- Closes the round belt chamber in one side of a robot's wrist. Distances are from the wrist's middle, outward.
- Chamber: 66 mm bore. The pulley in it ends at 79 mm.
- Seat: a flat at 82 mm, in a recess 86 mm across. Round the bore's mouth a step, 70 mm across and 1.2 mm deep, holds an O-ring of 66 x 1.5 mm; the step has no inner wall, and the bore's edge in its floor is broken by 0.3 mm.
- Four M4 threads, 8 mm deep, on a 38.2 mm radius.
- The wrist's skin has a radius of 91 mm, and nothing may stand out beyond it at the middle.
- Spatter, dust and oil mist outside. Taken off to change the belt.
- 60 a year, two to a wrist.

The O-ring's step lacks an inner wall, so the cap must supply one. A plug of 65.96 mm stands 2 mm out of its underside: 1.2 mm of it crosses the step, and 0.8 mm enters the bore. It keeps the ring from being squeezed inward, and it centres the cap. Plug and bore each lose 0.3 mm to their broken edges, so only 0.2 mm centres at full diameter; that is enough for a cover that four screws then hold. Its face ends at 80 mm, 1 mm clear of the pulley.

The flat rim presses the ring from 1.5 to 1.2 mm, a fifth, which is enough to seal without force. The rim is 84 mm across and 4 mm thick, so the outer face lies at 86 mm, 5 mm inside the skin's radius at the middle. Toward the sides the skin curves away, and there the rim's edge stands about 5 mm proud of it.

Turning suits a part that is round all over, and 6061 is light at the end of a long arm. Four 4.5 mm holes are drilled in a jig. The outer edge is broken by 0.5 mm, and the cap is painted on the outside only. Plug and underside are masked: the plug has 0.02 mm of play all round, and a coat of 0.05 mm or more would keep it out of the bore.

CAD program (CadQuery, mm):

```python
"""Cheek cap."""

import cadquery as cq

CLEARANCE = {3: 3.4, 4: 4.5, 5: 5.5, 6: 6.6, 8: 9, 10: 11, 12: 13.5, 16: 17.5, 20: 22}

FORK_FLAT = 82
CHEEK_CAP = 84
PULLEY_ROOM = 66

result = (
    cq.Workplane("XY", origin=(0, 0, FORK_FLAT))
    .circle(CHEEK_CAP / 2)
    .extrude(4)
    .faces(">Z")
    .edges()
    .chamfer(0.5)
    .faces("<Z")
    .workplane()
    .circle(PULLEY_ROOM / 2 - 0.02)
    .extrude(2)
    .faces("<Z")
    .edges()
    .chamfer(0.3)
    # A bolt circle that straddles both centre lines.
    .faces(">Z")
    .workplane()
    .polarArray(38.2, 45, 360, 4)
    .hole(CLEARANCE[4])
)
```
